Unused ports of a fibre adapter must stay clean until the cable arrives. Design what closes one port; each adapter has two, so one million a year.

Datum: the port's end face, 14.8 by 9.6 mm, depth measured inward. The mouth is 12.7 across its arcs by 7.85, opening to 13.2 by 8.35 at the face. From 1.85 deep a guide follows, 9.65 across arcs by 5.05. The opposite port's closure starts beyond 10.1 deep.

Two sprung tabs, left and right, 2.5 wide and 8.64 apart, have their inner corners 1.8 deep. Both their faces are bevelled at 45 degrees. Each can open by 0.53.

It may stand 9.9 out from the face and be 10 high, because rows sit close. Fingers push it in and pull it out, without tools. Dust only, no water. Nothing may be left behind in the port.

The adapter's own tabs can hold the plug, so it needs no spring of its own. A nose 9 long and 9.5 by 4.9 fills the guide with 0.075 a side and stops 1.1 short of the middle. Behind its ridges the neck narrows to 8.5. The tabs press on the 45 degree slope there, held open by 0.08 each, and draw the plate onto the port. Pulling cams them open by 0.43, inside their 0.53.

The plate, 14.2 by 9.2 by 1.5, covers the mouth and its lead-in. The grip ends 8 out from the face and is 9.6 wide. Its faces are flat and 2 apart to 6.5 out, each with three ribs 0.15 proud, 3, 4 and 5 out. A lip 1.5 long and 5.2 high ends it, so fingers can pull on it in a tight row.

Polypropylene is moulded with the parting along the grip. A slide hollows the nose to a wall of 0.9 at its tip, which avoids a thick section there that would sink. The grip has flat faces and a lip for the same reason: dished from a waist of 2 to the lip's height, it would be solid and 5.2 thick at its end, and would sink there and cool slowly. With the lip, no part of the grip is thicker than the 2.3 across its ribs. The lip is drafted, because the grip shrinks onto the steel between lip and plate.

The model, in FreeCAD:

```python
"""Dust plug. The origin is on the port's axis at its end face, and x points outward, so depth is -x.

END and DATUM count from the adapter's middle: END to that face, DATUM to the tabs' inner corners.
"""

import math

import FreeCAD as App
import Part
from FreeCAD import Vector

DRAFT = 0.5
LENGTH = 20.2
WIDTH = 14.8
END = LENGTH / 2
DATUM = 8.3
TAB_GAP = 8.64
PLATE_T, PLATE_W, PLATE_H = 1.5, 14.2, 9.2
GRIP_END, GRIP_W, GRIP_T = 8, 9.6, 2
LIP_L, LIP_H = 1.5, 5.2  # short, so that the grip's end doesn't sink
RIBS, RIB_L, RIB_R, RIB_H = 3, 8, 0.4, 0.15
RIB_FIRST, RIB_STEP = 3, 1  # out from the port's face
NOSE_L, NOSE_D, NOSE_H, NECK_D, NOSE_WALL = 9, 9.5, 4.9, 8.5, 0.9  # as an MPO plug's nose
PRELOAD = 0.08  # by which the seated plug holds each tab open


def polygon_face(points):
    return Part.Face(Part.makePolygon(points + points[:1]))


def flatted(d, h, start, end, taper):
    """The MPO section, a circle with two flats, along x; it narrows from start to end by taper."""
    inset = (end - start) * math.tan(math.radians(taper))
    cone = Part.makeCone(d / 2, d / 2 - inset, end - start, Vector(start, 0, 0), Vector(1, 0, 0))
    flats = polygon_face([
        Vector(start, -d, -h / 2),
        Vector(end, -d, -h / 2 + inset),
        Vector(end, -d, h / 2 - inset),
        Vector(start, -d, h / 2),
    ]).extrude(Vector(0, 2 * d, 0))
    return cone.common(flats)


def nose_hollow():
    return flatted(NECK_D - 2 * NOSE_WALL, NOSE_H - 2 * NOSE_WALL, -NOSE_L, 0, DRAFT)


def drafted_block(start, end, width, height):
    """A block from start to end along x, centred in y and z; it narrows by DRAFT from z = 0 both ways."""
    inset = height / 2 * math.tan(math.radians(DRAFT))
    half = Part.makeWedge(
        start, 0, -width / 2, -width / 2 + inset, start + inset,
        end, height / 2, width / 2, width / 2 - inset, end - inset,
    )
    upper = half.rotated(Vector(0, 0, 0), Vector(1, 0, 0), 90)
    lower = half.rotated(Vector(0, 0, 0), Vector(1, 0, 0), -90)
    return upper.fuse(lower)


ridge = (NOSE_D - NECK_D) / 2
neck = END - DATUM - (TAB_GAP - NECK_D) / 2 - PRELOAD

# hollow nose, which fills the guide; the tabs press on the slope of its neck and draw the plate onto the port
profile = polygon_face([
    Vector(PLATE_T / 2, 0, 0),
    Vector(PLATE_T / 2, 0, NECK_D / 2),
    Vector(-neck, 0, NECK_D / 2),
    Vector(-neck - ridge, 0, NOSE_D / 2),
    Vector(2 * ridge - NOSE_L, 0, NOSE_D / 2),
    Vector(-NOSE_L, 0, NECK_D / 2),
    Vector(-NOSE_L, 0, 0),
])
nose = profile.revolve(Vector(0, 0, 0), Vector(1, 0, 0), 360).common(
    Part.makeBox(LENGTH, WIDTH, NOSE_H, Vector(-LENGTH / 2, -WIDTH / 2, -NOSE_H / 2))
)

# plate
plate = drafted_block(0, PLATE_T, PLATE_W, PLATE_H)

# grip, flat and ribbed on both faces, with a lip at its end for fingers to pull on
grip = drafted_block(PLATE_T / 2, GRIP_END - LIP_L / 2, GRIP_W, GRIP_T)
lip = drafted_block(GRIP_END - LIP_L, GRIP_END, GRIP_W, LIP_H)
ribs = [
    Part.makeCylinder(
        RIB_R,
        RIB_L,
        Vector(RIB_FIRST + n * RIB_STEP, RIB_L / 2, GRIP_T / 2 + RIB_H - RIB_R),
        Vector(0, -1, 0),
    )
    for n in range(RIBS)
]
ribs += [rib.mirror(Vector(0, 0, 0), Vector(0, 0, 1)) for rib in ribs]

result = nose.fuse(plate).cut(nose_hollow()).multiFuse([grip, lip] + ribs).removeSplitter()
Part.show(result)
```
